Hydraulic cylinders in a fork truck are hung on pins that a fitter must be able to draw out from one side. Each pin passes two ears, 20 mm thick with 25.3 mm holes, and between them a cylinder eye 30 mm wide with a 25.1 mm hole; the ears' outer faces are 71 mm apart, and 2 mm of shims follow. The strongest cylinder pushes with 54.6 kN at relief pressure. The eye has to turn on the pin, not the pin in the ears, and a welded keeper beside the head offers a flat face 13.2 mm from the pin's axis. Trucks built in a year use 800.

Bending picks the steel. Each ear carries 27.3 kN, and with a lever of 18 mm from the middle of the ear the pin bends with 27,300 x 18 / 1,525 = 322 MPa. Structural steel would have next to nothing in hand, so I turn it from tempered 42CrMo4. Shear is only 56 MPa.

The shank is 24.95 mm, a sliding fit in the eye. A head of 31 mm, 4 mm high, stops it on one side. On the other, a groove of 23.9 mm takes a standard circlip behind the shims, so one ring frees the pin.

A flat is milled on the head, 13 mm from the axis. It lies 0.2 mm from the keeper and keeps the pin from turning and wearing the ears. The end has a 1 mm chamfer to find the second ear. Blackening is enough on a greased pin.

The part in CadQuery (millimetres):

```python
"""Cylinder pin."""

import cadquery as cq

SHEAVE_BORE = 35
REACH_CYLINDER = dict(bore=50, rod=30, tube=60, closed=775, pin=25, eye=30, neck=29, base=22, piston=40, gland=78)
LUG_T = 20
CLIPS = {20: (19, 1.2, 1.3), 25: (23.9, 1.2, 1.3), 30: (28.6, 1.5, 1.6), 35: (33, 1.5, 1.6)}  # DIN 471: groove, ring, groove's width
PIN_SHIM_T = 2  # shims take up what welded lugs and frames stray in width

PIN_HEAD_H, PIN_FLAT = 4, 0.5  # the flat stands so far outside the shank


def pin_profile(d, span):
    """A headed pin through span and its shim, with a DIN 471 groove behind them; z = 0 is under the head."""
    (groove, _, width), span = CLIPS[d], span + PIN_SHIM_T
    r, end = d / 2 - 0.025 * (d != SHEAVE_BORE), -span - width - 3.2
    return [(0, end), (r - 1, end), (r, end + 1), (r, -span - width - 0.2), (groove / 2, -span - width - 0.2), (groove / 2, -span - 0.2), (r, -span - 0.2),
            (r, 0), (d / 2 + 3, 0), (d / 2 + 3, PIN_HEAD_H - 0.5), (d / 2 + 2.5, PIN_HEAD_H), (0, PIN_HEAD_H)]


PINS = {"Cylinder pin": (REACH_CYLINDER["pin"], REACH_CYLINDER["eye"] + 1 + 2 * LUG_T)}  # diameter, span


def headed_pin(d, span):
    """The flat on its head lies against a keeper, so that the eye turns on the pin, and not the pin in its lugs."""
    pin = cq.Workplane("XZ").polyline(pin_profile(d, span)).close().revolve(360, (0, 0), (0, 1))
    flat = (
        cq.Workplane("XY")
        .box(d / 2 - PIN_FLAT, 2 * d, PIN_HEAD_H, centered=(False, True, False))
        .translate((d / 2 + PIN_FLAT, 0, 0))
    )
    return pin.cut(flat)


result = headed_pin(*PINS["Cylinder pin"])
```
